- Covers the water outlet on top of a pool cleaning robot; 20,000 a year.
- Sizes in mm from the outlet's centre, on the flat floor around it.
- The floor is flat out to 88 across. The outlet hole is 57 across.
- A propeller turns at 2,800 rpm below, its blades 8.6 under the floor. No 12 mm finger may reach it.
- About 20 m³ of water an hour leaves upward and should not be throttled.
- The shell has two 3.3 holes, at (27.5, 27.5) and (−27.5, −27.5). It is 3 thick, and below it is plastic that takes 10 of a 2.9 × 16 thread-forming screw.
- Pool chemicals and full sun.

Two demands pull against each other: small gaps for fingers, and an open path for the water. A flat disc over the hole would lose area to its bars. This one is a dome 86 mm across and 15 mm high, so water can spread under it and also leave through a second ring of windows outside the hole.

Sixteen spokes divide both rings. They are 1.8 mm wide at the dome's top, and the windows' draft thins them to 1.4 mm at the outer ring's underside. At the dome's outer face, where they are narrowest, the inner windows are at most about 8.7 mm wide and the outer ones 7.7 mm deep, so a 12 mm finger stays out. Together they open about 2,790 mm² there, 9% more than the hole's 2,550 mm².

The screws sit in 12 mm wells on 3 mm floors. With the 3 mm shell, that leaves 10 mm of a 16 mm screw in the plastic below.

It is injection moulded in ASA, which stands the sun. The windows run straight up, so the two mould halves meet in them and no slide is needed. Upright walls would scuff and stick, so the windows have 1° of draft. They widen downward, and the mould's lower half draws out of them. Their sizes are set at the dome's top, so the draft opens them and takes nothing from the water's path.

CAD program (CadQuery, mm):

```python
"""Grille."""

import math
import cadquery as cq

DRAFT = 1
THIN = 2.5  # the dome's wall at its top
SMALL, MEDIUM, LARGE = 2.9, 3.5, 4.2  # thread-forming screws
CLEAR = {SMALL: 3.2, MEDIUM: 3.9, LARGE: 4.6}
GRILLE_R, GRILLE_RIM, GRILLE_HIGH = 43, 3.5, 15
GRILLE_RINGS = ((6, 26.5), (28.5, 36))
SPOKES, SPOKE_WIDE = 16, 1.8
GRILLE_SCREWS, GRILLE_SEAT = [(27.5, 27.5), (-27.5, -27.5)], 3


def tan(angle):
    return math.tan(math.radians(angle))


def peg(at, way, d, length, draft=DRAFT):
    """A round pin that starts with diameter d and narrows along its way."""
    return cq.Workplane(obj=cq.Solid.makeCone(d / 2, d / 2 - length * tan(draft), length, at, way))


UP = (0, 0, 1)
DOWN = (0, 0, -1)


def cap(r, rim, top):
    """A solid dome, level at its top."""
    high = top - rim
    radius = (r**2 + high**2) / (2 * high)
    half = math.atan2(high, r)  # half the arc's angle
    middle = (radius * math.sin(half), top - radius * (1 - math.cos(half)))
    return (
        cq.Workplane("XZ")
        .moveTo(0, top)
        .threePointArc(middle, (r, rim))
        .lineTo(r + 0.1, 0)
        .lineTo(0, 0)
        .close()
        .revolve(360, (0, 0, 0), (0, 1, 0))
    )


def spokes():
    """Bars that narrow downward, as the windows between them widen."""
    start, top = GRILLE_RINGS[0][0] - 1, SPOKE_WIDE / 2
    low = top - GRILLE_HIGH * tan(DRAFT)
    bar = (
        cq.Workplane("YZ", origin=(start, 0, 0))
        .polyline([(-low, 0), (low, 0), (top, GRILLE_HIGH), (-top, GRILLE_HIGH)])
        .close()
        .extrude(GRILLE_R - start)
    )
    return [bar.rotate((0, 0, 0), (0, 0, 1), 360 * (k + 0.5) / SPOKES) for k in range(SPOKES)]


# the windows have their sizes at the dome's top, and draft toward the mould's lower half
windows = cq.Workplane()
for inner, outer in GRILLE_RINGS:
    ring = peg((0, 0, GRILLE_HIGH), DOWN, 2 * outer, GRILLE_HIGH, -DRAFT).cut(
        peg((0, 0, GRILLE_HIGH), DOWN, 2 * inner, GRILLE_HIGH)
    )
    windows = windows.union(ring)
for bar in spokes():
    windows = windows.cut(bar)
for at in GRILLE_SCREWS:
    windows = windows.cut(peg((*at, 0), UP, 16.6, GRILLE_HIGH, -DRAFT))

grille = (
    cap(GRILLE_R, GRILLE_RIM, GRILLE_HIGH)
    .edges("%CIRCLE")
    .edges(cq.selectors.NearestToPointSelector((0, 0, GRILLE_RIM)))
    .fillet(1.5)
    .cut(cap(GRILLE_R - 2.4, GRILLE_RIM - 1, GRILLE_HIGH - THIN))
)
for at in GRILLE_SCREWS:
    post = peg((*at, 0), UP, 16, 14, -1)
    grille = grille.union(post.intersect(cap(GRILLE_R - 1, GRILLE_RIM - 0.5, GRILLE_HIGH - 1)))
grille = grille.cut(windows)
for at in GRILLE_SCREWS:
    grille = grille.cut(peg((*at, GRILLE_SEAT), UP, 12, 14, -2))
    grille = grille.cut(peg((*at, 0), UP, CLEAR[SMALL], 4, -1))

result = grille
```
